At each pole of a circuit breaker a pair of cranks reaches through an opening in the case wall to drive the contacts. Arc gas would blow out there into the mechanism. A cover must close the opening, fitted after the shaft is in its bearings. Positions are from the shaft's axis and the pole's middle.

- Wall face: 20 mm behind the axis. Opening: ±11.5 mm, from 3 below to 33 above, with a wing on one side out to 32 mm and up to 15.
- Below −3 mm a fixed trough, 28 mm wide, shuts the space round the cranks; it projects 25 mm from the wall.
- Shaft: 22 mm. Cranks: 16.3 mm over both, hubs 32 mm, drive arms pointing forwards. Inside, their link ends rise to 30.5 mm, with pins to ±10.8 mm.
- M4 threads: ±22 mm, 22 above.
- Beyond ±30 mm, moving parts come within 3.5 mm of the wall; bearings stand at ±37.5 mm.
- Insulating, resistant to brief arc gas.
- 9,000 a year.

The hood has to seal round parts that are already in place and moving. It is compression moulded in BMC, a glass-filled polyester that insulates and does not melt in a short burst of arc gas.

A box, 28 mm wide with 2.5 mm walls, stands on the trough and projects as far as it does. Its side walls have notches that are open at the bottom, so the hood drops over the shaft from above. They clear the shaft by about 0.5 mm at the top and 0.4 mm behind. The front is cut out 17.4 mm wide for the cranks, which leaves about 0.5 mm on each side. Shaft and hubs thus fill most of the openings they need.

Inside, the roof is 33 mm above the axis, 2.5 mm over the highest point of the cranks.

The flange reaches 35 mm to each side and so covers the opening's wing by 3 mm. It is only 2.5 mm thick, since moving parts pass 3.5 mm from the wall.

The part in FreeCAD (millimetres):

```python
"""Crank hood. The shaft's axis lies at y = 126, z = 200, and the pole's middle at x = 0; y runs back toward the wall, z up."""

import math
import FreeCAD as App
import Part
from FreeCAD import Vector

DRAFT = 0.6
CLEAR = {3: 3.4, 4: 4.5, 5: 5.5, 6: 6.6, 8: 9}  # clearance holes, ISO 273
CASE_Y0 = 146
HOOD_Y, HOOD_Z, HOOD_HALF, HOOD_WALL, HOOD_SCREWS = 121, (197, 233), 11.5, 2.5, [(-22, 222), (22, 222)]
POLE_SHAFT = (126, 200)
POLE_SHAFT_D = 22
CRANK_HUB = 32


def outline(y, half, z0, z1, r0, r1):
    """A rectangle across the y axis, with corners of radius r0 at the bottom and r1 at the top."""
    points = [Vector(half, y, z0), Vector(half, y, z1), Vector(-half, y, z1), Vector(-half, y, z0)]
    radii = [r0, r1, r1, r0]
    corners = []
    for i, (p, r) in enumerate(zip(points, radii)):
        a = p + (points[i - 1] - p).normalize() * r
        b = p + (points[(i + 1) % 4] - p).normalize() * r
        corners.append((a, b))
    edges = []
    for i, (p, r) in enumerate(zip(points, radii)):
        a, b = corners[i]
        if r:
            centre = a + b - p
            edges.append(Part.Arc(a, centre + (p - centre).normalize() * r, b).toShape())
        edges.append(Part.LineSegment(b, corners[(i + 1) % 4][0]).toShape())
    return Part.Wire(edges)


def pad(start, end, half, z0, z1, r0=0, r1=0, taper=DRAFT):
    """A block along y from start to end that narrows on the way."""
    d = abs(end - start) * math.tan(math.radians(taper))
    first = outline(start, half, z0, z1, r0, r1)
    last = outline(end, half - d, z0 + d, z1 - d, r0 and r0 - d, r1 and r1 - d)
    return Part.makeLoft([first, last], True, True)


(sill, roof), (y, z), w, wide = HOOD_Z, POLE_SHAFT, HOOD_WALL, HOOD_HALF + HOOD_WALL
r = POLE_SHAFT_D / 2

# flange, open at the bottom where the hood stands
flange = pad(CASE_Y0, CASE_Y0 - w, 35, sill - 4, roof + w, 2, 2)
flange = flange.cut(pad(CASE_Y0, CASE_Y0 - w, wide + 0.2, sill - 5, sill, taper=-DRAFT))

# hood
hood = pad(CASE_Y0, HOOD_Y, wide, sill, roof + w, 0, 4)
p = flange.fuse(hood).removeSplitter()
p = p.cut(pad(CASE_Y0, HOOD_Y + w, HOOD_HALF, sill - 5, roof, 2, 2))

# room for the pole shaft
corner = Vector(0, y + r + 0.4, z + r + 0.3)
profile = Part.makePolygon([
    Vector(-wide, y - r, sill),
    Vector(-wide, y + r + 0.4, sill),
    Vector(-wide, y + r + 0.4, z + r + 0.3),
    Vector(-wide, y - r, z + r + 0.7),
    Vector(-wide, y - r, sill),
])
shaft = Part.Face(profile).extrude(Vector(2 * wide, 0, 0))
shaft = shaft.makeFillet(r + 0.2, [e for e in shaft.Edges if (e.CenterOfMass - corner).Length < 1e-5])
p = p.cut(shaft)

# opening for the crank hub
p = p.cut(pad(HOOD_Y, HOOD_Y + w, 8.7, sill, z + CRANK_HUB / 2 + 0.4, taper=1))

# screw holes
for hx, hz in HOOD_SCREWS:
    p = p.cut(Part.makeCylinder(CLEAR[4] / 2, w, Vector(hx, CASE_Y0, hz), Vector(0, -1, 0)))

result = p.removeSplitter()
Part.show(result)
```
